- Closes the filling hole of a 25 ml water tank in a window cleaning robot; opened by hand, without tools, at every fill.
- Datum: floor of a recess in the shell, 41.4 x 17.4 mm with 4.2 mm corners. The shell's surface lies 2 mm above it at mid-width and slopes 4° down across the width. Match it within 0.5 mm.
- A half-round finger-nail notch, 4.2 mm radius, lies at one end of the recess: the left end on one side of the robot, the right end on the other. One plug must serve both.
- The tank's neck is flush with the floor at the recess's centre: bore 8.6 mm, 4.8 mm long, open below.
- Air must get in as water is used, yet nothing may drip with up to 60 mm of water above the hole, in any position.
- 80,000 a year.

It has to seal, flex and survive being pulled out at each fill, so I press it in silicone. The flap is 41 x 17 mm; its top lies 2.4 mm up at mid-width, apart from a groove 0.6 mm deep, and slopes 4° with the shell.

The bung is a 9 mm tube with a 6 mm hollow, squeezed 0.2 mm a side in the 8.6 mm neck. Just past the neck's lower end it swells to 9.4 mm, which catches underneath; the hollow lets this bead fold in on the way through and strip from the mould. The tip tapers to 7.6 mm to find the hole.

Both ends are undercut by 0.9 mm, so a nail gets under the flap whichever end the notch is at, and one mould does both sides.

A 0.15 mm vent goes through the flap, laser-drilled after pressing. Surface tension in it holds back about 82 mm of water with detergent, at about 0.03 N/m (4 x 0.03 / (0.00015 x 9,810)), against the 60 mm asked. A 0.5 mm vent would hold about 59 mm of clean water (4 x 0.072 / (0.0005 x 9,810)), just short of the need, and only 24 mm with detergent, so it would weep. Weeping still has to be tested, and so does the way air gets in through so fine a hole.

The part in build123d (millimetres):

```python
"""Filler plug. Origin: the floor of its recess; the flap slopes down toward +y, as the shell's surface does."""

import math
from build123d import *

THIN = 1.5
DRAFT = 1
FILLER_L = 41
FILLER_W = 17
FILLER_R = 4
FILLER_Z = 44.3
FILLER_SLOPE = 4
FILLER_D = 9
FILLER_VENT = 0.15  # laser-drilled after pressing
NAIL_R, NAIL_GAP = 4, 0.9  # radius and height of the undercut at each end of the flap
TANK_TOP = 39.5


def lean(height, angle=DRAFT):
    """How far a wall of that height leans."""
    return abs(height) * math.tan(math.radians(angle))


def rod(d, z0, z1, mode=Mode.ADD):
    """A plain cylinder from z0 to z1 at each location."""
    with Locations((0, 0, (z0 + z1) / 2)):
        Cylinder(d / 2, abs(z1 - z0), mode=mode)


def bore(d, z0, z1):
    rod(d, z0, z1, Mode.SUBTRACT)


def turned(*points, mode=Mode.ADD):
    """Revolves a profile of (radius, z) corners about z; a third number rounds that corner."""
    with BuildSketch(Plane.XZ, mode=Mode.PRIVATE) as profile:
        Polygon(*[p[:2] for p in points], align=None)
        for r, z, radius in (p for p in points if len(p) == 3):
            fillet(profile.vertices().sort_by_distance((r, z, 0))[0], radius)
    revolve(profile.sketch.faces(), Axis.Z, mode=mode)


neck = TANK_TOP - FILLER_Z
with BuildPart() as plug:
    with BuildSketch():
        RectangleRounded(FILLER_L, FILLER_W, FILLER_R)
    extrude(amount=4)
    slope = Plane((0, 0, 2.4), x_dir=(1, 0, 0), z_dir=(0, lean(1, FILLER_SLOPE), 1))
    split(bisect_by=slope, keep=Keep.BOTTOM)
    fillet(plug.faces().sort_by(Axis.Z)[-1].edges(), 0.6)
    with BuildSketch(slope):
        SlotOverall(FILLER_L * 0.6, 4)
    extrude(amount=-0.6, mode=Mode.SUBTRACT)
    with GridLocations(FILLER_L, 0, 2, 1):  # a lip at each end, under which a nail peels the flap up
        bore(2 * NAIL_R, 0, NAIL_GAP)
    r = FILLER_D / 2
    turned((r - THIN, 0), (r - THIN, neck - 1.5), (r - 0.7, neck - 1.5), (r + 0.2, neck - 0.4), (r, neck), (r, 0))
    bore(FILLER_VENT, 0, 4)  # lets air in as the water is used; fine enough to hold back 60 mm of water with detergent

result = plug.part
```
